Inside a curved coil housing, a spring-loaded lock pin slides parallel to the housing's axis. This part guides the pin's inner length and backs its spring. Distances along the pin are from the housing's middle plane.

- Pin: acetal, 6.35 mm in diameter, on a radius of 137.8 mm. It may press sideways with 90 N.
- Spring: 11 mm outside diameter, round the pin, pushing towards the middle plane with up to 8.3 N. Its seat must lie at 74.4 mm.
- A release stem on the pin comes out to 33.0 mm.
- Outer cover: polycarbonate, 3.2 mm thick, 149.2 mm inside radius. The part hangs from it, and nothing may stand out above it.
- Inner cover: 127 mm outside radius, not to be touched.
- Non-magnetic, as a coil lies beside it.
- 20 a year.

Guidance needs length, so the block takes most of the space between stem and spring: 38.1 mm, starting 3.3 mm clear of the stem. The bore is 6.6 mm, easy on a pin that is also guided elsewhere. The flat end is the spring's seat.

The top is milled to the cover's 149.2 mm radius, so tightening the screws doesn't bend the polycarbonate. The block is 25.4 mm wide and about 18 mm high. That leaves 3.3 mm under the bore, and over 4 mm to the inner cover.

Three M5 countersunk screws come through the cover, staggered to either side of the pin. Set 3.2° off the pin's line, their threads pass the bore with 1.9 mm between, so they can run right through the block. It is milled from acetal bar. Acetal on acetal rubs and wears more than acetal on metal, but for short, slow strokes by hand the pin can slide dry.

The part in CadQuery (millimetres):

```python
"""Guide block.

The pin's line is the z axis, and y points out to the cover. z = 0 is the end by the stem, 36.3 mm from the housing's middle plane.
"""

import cadquery as cq

IN = 25.4
M5_D = 5
TRACK_R = 5.425 * IN
FRAME_RO = 5.875 * IN
PIN_BORE = 6.6
BLOCK_L = 1.5 * IN
BLOCK_W = 1 * IN
BLOCK_H = 0.71 * IN
BLOCK_SCREWS = [(3.2, 0.25 * IN), (-3.2, 0.75 * IN), (3.2, 1.25 * IN)]  # angle and distance along the block

frame = cq.Workplane("XY", origin=(0, -TRACK_R, 0)).circle(FRAME_RO).extrude(BLOCK_L)

block = (
    cq.Workplane("XY")
    .moveTo(0, FRAME_RO - BLOCK_H - TRACK_R + IN / 2)
    .rect(BLOCK_W, IN)
    .extrude(BLOCK_L)
    .intersect(frame)
)

pin = cq.Workplane("XY").circle(PIN_BORE / 2).extrude(BLOCK_L)
block = block.cut(pin)

for angle, z in BLOCK_SCREWS:
    tap = (
        cq.Workplane("XZ", origin=(0, FRAME_RO - TRACK_R + 1, z))
        .circle(M5_D / 2)
        .extrude(BLOCK_H + 2)
        .rotate((0, -TRACK_R, 0), (0, -TRACK_R, 1), angle)
    )
    block = block.cut(tap)

result = block
```
